A rubber safety edge, 361 mm long and 26 high, is bonded to the outside of a robot's 3 mm ABS end cover and has to trip at a push of 150 N anywhere along it. This piece goes inside the cover, behind the edge, and leads the push to the steel frame, which lies 8.5 mm behind the cover's inner face. At the front the frame is a plate 278 mm wide; at the rear it is two uprights 258 mm apart, with the edge of a floor plate between them, whose top lies 9 mm below the rubber's middle. The edge's M8 plug passes through a 16 mm hole in the cover, 2 mm above the edge's middle. Both ends of the robot need one, 200 a year.

Without backing, the thin cover would bend in by 8.5 mm before the rubber was squeezed. A flat bar 8 mm thick fills that space but for 0.5 mm, which lets the cover go on without forcing.

The bar is 350 x 30 mm, so it backs nearly the whole edge. The worst place is the middle at the rear. The floor plate backs only the bar's lowest 6 mm there, so I leave it out: 150 N on a 258 mm span gives 9.7 N m. The 16 mm plug hole leaves 14 mm of width there, and the stress is 65 MPa, well within 6063-T6. The hole lies 2 mm above the bar's middle, in line with the cover's.

Aluminium flat bar comes in this section, so the work is one saw cut and one drilled hole. The bar is bonded to the cover, so no screw heads show outside.

The model, in build123d:

```python
"""Bumper bar."""

from functools import cache
from build123d import *

BUMPER_BAR = (350, 30, 8)
BUMPER_WAY = 16
CUT = Mode.SUBTRACT
ORIGIN = [(0, 0)]


def block(x, y, z, mode=Mode.ADD, on=Location()):
    """A box; each side is a (from, to) pair, or a size about zero."""
    spans = [v if isinstance(v, tuple) else (-v / 2, v / 2) for v in (x, y, z)]
    with Locations(on * Pos(*((a + b) / 2 for a, b in spans))):
        Box(*(abs(b - a) for a, b in spans), mode=mode)


def rounds(d, start, end, points=ORIGIN, mode=Mode.ADD, on=Location()):
    with Locations(*(on * Pos(x, y, (start + end) / 2) for x, y in points)):
        Cylinder(d / 2, abs(end - start), mode=mode)


def holes(d, points=ORIGIN, start=-200, end=200, on=Location()):
    rounds(d, start, end, points, CUT, on)


@cache
def make_bumper_bar():
    length, width, thickness = BUMPER_BAR
    with BuildPart() as p:
        block(length, width, thickness)
        holes(BUMPER_WAY, [(0, 2)])
    return p.part


result = make_bumper_bar()
```
